A robot joint's round housing is closed by a plastic cap, along a seam cut at a slant. The seam has to keep out dust and splashes (IP54) and be opened for repairs many times.

- Housing: outside Ø120, wall 4 mm, cut by a plane that leans 22° from square to the axis.
- Cap: Ø120 at the seam's low side, drawn in by draft to Ø118.2 at its high side, wall 2.5 mm, cut parallel to the housing. Measured along the axis, 1.3 mm is left between them.
- Four M3 screws, at radius 52.5, pull the cap down onto fixed posts, so the gap is always the same.
- The seam is in plain view and within reach of people; both rims are cut edges.
- Inside, parts and wiring come close to the housing's wall.
- Room temperature up to 30 °C, with warm electronics inside.
- Two joints per arm have this seam: 2,000 a year.

The fixed gap sets the squeeze, so thickness is the size that matters. The web is 1.65 mm thick along the axis and is pressed to 1.3 mm, by 21%. It reaches from radius 57 outward and so covers the cap's 2.5 mm edge, all but 0.4 mm at the high side, while staying on the housing's 4 mm rim, clear of the inside.

A flat cord or cut sheet would slide about on a slanted seam. I add a bead round the outside, 1.3 mm thick and 4 mm high, that wraps both rims by 1.35 mm. It keeps the gasket in place while the cap goes on, and covers the cut edges. Its outer corners are rounded by 0.8 mm.

The seam is an ellipse, so the gasket is moulded to that shape and lies without tension. Silicone stays elastic next to warm electronics and recovers after each opening. Compression moulding suits a thick-and-thin ring of this size.

CAD program (FreeCAD, mm):

```python
"""Shoulder cap gasket. A flat web between housing and cap, and the bead that wraps both rims."""

import math
import FreeCAD as App
import Part
from FreeCAD import Vector

GASKET_GAP, GASKET_SQUEEZE = 1.3, 0.35
BEAD_OUT, BEAD_H = 1.3, 4

barrel = 120  # outside diameter
seam = (108.5, 22)  # the cap's seam: height on the axis, slant
r = barrel / 2


def seam_plane(lift=0.0):
    return App.Placement(Vector(0, 0, seam[0] + lift), App.Rotation(Vector(0, 1, 0), -seam[1]))


def slanted_disc(lift, radius, height):
    stretch = 1 / math.cos(math.radians(seam[1]))
    edge = Part.Ellipse(Vector(0, 0, 0), radius * stretch, radius).toShape()
    edge.Placement = seam_plane(lift)
    return Part.Face(Part.Wire([edge])).extrude(Vector(0, 0, height))


def slanted_ring(lift, inner, outer, height):
    return slanted_disc(lift, outer, height).cut(slanted_disc(lift, inner, height))


bead = slanted_ring((GASKET_GAP - BEAD_H) / 2, r, r + BEAD_OUT, BEAD_H)
outer_rims = sorted(bead.Edges, key=lambda e: e.Length)[-2:]
bead = bead.makeFillet(0.8, outer_rims)
web = slanted_ring(0, r - 3, r + 0.5, GASKET_GAP + GASKET_SQUEEZE)

result = bead.fuse(web).removeSplitter()
Part.show(result)
```
